This is the main housing of the socket half of a coolant quick coupling: 25% glycol, 0 to 70 °C, 10.3 bar. Depths run from its front face.

- Takes a plug with a 15.9 mm nose and a 16.9 mm land. Its face stops 31.2 deep, with the land reaching in to 14.1.
- Guides a 15.9 mm valve sleeve whose shut face is at 18.5. An O-ring, 15.5 × 1.5, must grip the nose before it has pushed the sleeve 2.3 mm.
- Holds twelve 3 mm balls at depth 4.2, loaded with 271 N along the axis; none may fall inwards.
- Guides a lock sleeve with bores of 21.6 and 26 mm. Its inner step must stop at 22.5, where a spring of 21.9 mm bore also sits. A 1 mm wire ring at 1.5 retains it.
- Seats on an adapter at 48: mouth 20.4 × 2, then M20 × 0.75 to 5.4; O-ring 18.5 × 1.
- Rear end at 53.6, against a support flange.
- 20,000 a year.

Balls, sleeve and seals all slide or bear here, so I turn the body from 6061-T6 bar and hard anodise it. Both bores and the main seal's groove are cut in one chucking.

The bore is 17 mm for the land and 16 mm for the nose. The seal groove is 18.4 mm across and centred at 20, so the nose's full diameter reaches it after 1.8 mm, 0.5 mm before the limit. It squeezes the cord by 17%.

Each ball seat is 3.1 mm wide and narrows to a 2.8 mm lip at the bore. A loose ball rests there, about 0.8 mm proud of the 17 mm bore.

Outside, a 21.5 mm cage guides the lock sleeve. A 25.9 mm collar at 22.5 stops it, guides its skirt and seats the spring. The ring's groove has a 20.5 mm root.

The thinnest wall under pressure is 1.4 mm, at the tail's seal groove: 1.03 × 16 / (2 × 1.4) = 6 MPa.

The part in OpenSCAD (millimetres):

```openscad
// Socket body.

$fn = 96;

PLAY = 0.1;  // comes off each sliding shaft; with its limits the fit has 0.1 to 0.17
EDGE = 0.3;  // chamfer that a hand meets
BREAK = 0.15;  // chamfer on an edge that stays crisp
DRILL_CONE = 59;  // half angle of a drill's point
GLAND_W = 2;
MOUTH_D = 20.4;
TAIL_D = 20;
TAIL_L = 5.6;
TAIL_CHAMFER = 0.5;
TAIL_GLAND_D = 18.8;
TAIL_GLAND_AT = 0.7;  // a land keeps the seal away from the shoulder
TAIL_GLAND_W = 1.5;
THREAD_AT = TAIL_GLAND_AT + TAIL_GLAND_W;
SEAT_L = 1;  // narrow step before the shoulder
SEAT_STEP = 0.25;
SEAL_BORE = 16;  // of the socket
LAND_BORE = 17;
NOSE_D = SEAL_BORE - PLAY;
RAMP_L = 1.5;
BODY_D = 22.5;
SOCKET_L = 48;
LOCK_BORE = 21.6;  // land of the lock sleeve
CAGE_D = LOCK_BORE - PLAY;
LAND_BORE_L = 15.5;
MAIN_GLAND_H = 1.25;  // 17% squeeze: the main seal also takes up the plug's side play
MAIN_GLAND_D = NOSE_D + 2 * MAIN_GLAND_H;
MAIN_GLAND_AT = 19;
SKIRT_BORE = 26;
STOP_AT = 22.5;  // collar that guides and stops the lock sleeve
STOP_L = 1.2;
STOP_D = SKIRT_BORE - PLAY;
RING_AT = 1.5;
RING_WIRE = 1;
RING_GROOVE_R = 0.6;
RING_GROOVE_D = CAGE_D - RING_WIRE;
BALLS = 12;
BALL_AT = 4.2;
BALL_HOLE_D = 3.1;
LIP_D = 2.8;  // the lip, gauged to +-0.03, keeps the ball out of the bore and takes no load
LIP_H = 0.14;
LIP_R = LAND_BORE / 2 + LIP_H;
BALL_HOLE_R = LIP_R + (BALL_HOLE_D - LIP_D) / 2 / tan(DRILL_CONE);
EPS = 0.01;  // overlap of a cutter with the face that it opens

// Contour from a body's outside to the end of its thread, as [diameter, depth].
function tail(d, shoulder) =
    let (seat_d = d - 2 * SEAT_STEP, land_d = MOUTH_D - PLAY, end = shoulder + TAIL_L)
    [[d, shoulder - SEAT_L], [seat_d, shoulder - SEAT_L + SEAT_STEP], [seat_d, shoulder],
     [land_d, shoulder], [land_d, shoulder + TAIL_GLAND_AT], [TAIL_D, shoulder + THREAD_AT],
     [TAIL_D, end - TAIL_CHAMFER], [TAIL_D - 2 * TAIL_CHAMFER, end]];

SOCKET_OUTSIDE = concat(
    [[CAGE_D - 2 * EDGE, 0], [CAGE_D, EDGE], [CAGE_D, STOP_AT],
     [STOP_D - 2 * BREAK, STOP_AT], [STOP_D, STOP_AT + BREAK],
     [STOP_D, STOP_AT + STOP_L - EDGE], [STOP_D - 2 * EDGE, STOP_AT + STOP_L],
     [BODY_D, STOP_AT + STOP_L]],
    tail(BODY_D, SOCKET_L));
SOCKET_BORE = [
    [LAND_BORE + 2 * EDGE, 0], [LAND_BORE, EDGE], [LAND_BORE, LAND_BORE_L],
    [SEAL_BORE, LAND_BORE_L + RAMP_L],
    [SEAL_BORE, SOCKET_L + TAIL_L - EDGE], [SEAL_BORE + 2 * EDGE, SOCKET_L + TAIL_L]];

// Half section of the wall between an outside and a bore.
module wall(outside, bore) {
    corners = concat(outside, [for (i = [len(bore) - 1 : -1 : 0]) bore[i]]);
    polygon([for (c = corners) [c[0] / 2, -c[1]]]);
}

// Half section of a square groove.
module groove(root_d, open_d, at, width) {
    translate([(root_d + open_d) / 4, -at - width / 2])
        square([abs(open_d - root_d) / 2, width], center = true);
}

module ring_groove() {
    translate([RING_GROOVE_D / 2 + RING_GROOVE_R, -RING_AT])
        circle(r = RING_GROOVE_R);
}

module body() {
    rotate_extrude()
        difference() {
            wall(SOCKET_OUTSIDE, SOCKET_BORE);
            groove(MAIN_GLAND_D, SEAL_BORE - 2 * EPS, MAIN_GLAND_AT, GLAND_W);
            groove(TAIL_GLAND_D, MOUTH_D, SOCKET_L + TAIL_GLAND_AT, TAIL_GLAND_W);
            ring_groove();
        }
}

// A ball's seat, turned about the seat's axis.
module hole() {
    translate([0, 0, -BALL_AT])
        rotate([0, 90, 0])
            rotate_extrude()
                polygon([
                    [0, SEAL_BORE / 2], [0, CAGE_D / 2 + EPS],
                    [BALL_HOLE_D / 2, CAGE_D / 2 + EPS], [BALL_HOLE_D / 2, BALL_HOLE_R],
                    [LIP_D / 2, LIP_R], [LIP_D / 2, SEAL_BORE / 2]]);
}

difference() {
    body();
    for (i = [0 : BALLS - 1])
        rotate([0, 0, i * 360 / BALLS])
            hole();
}
```
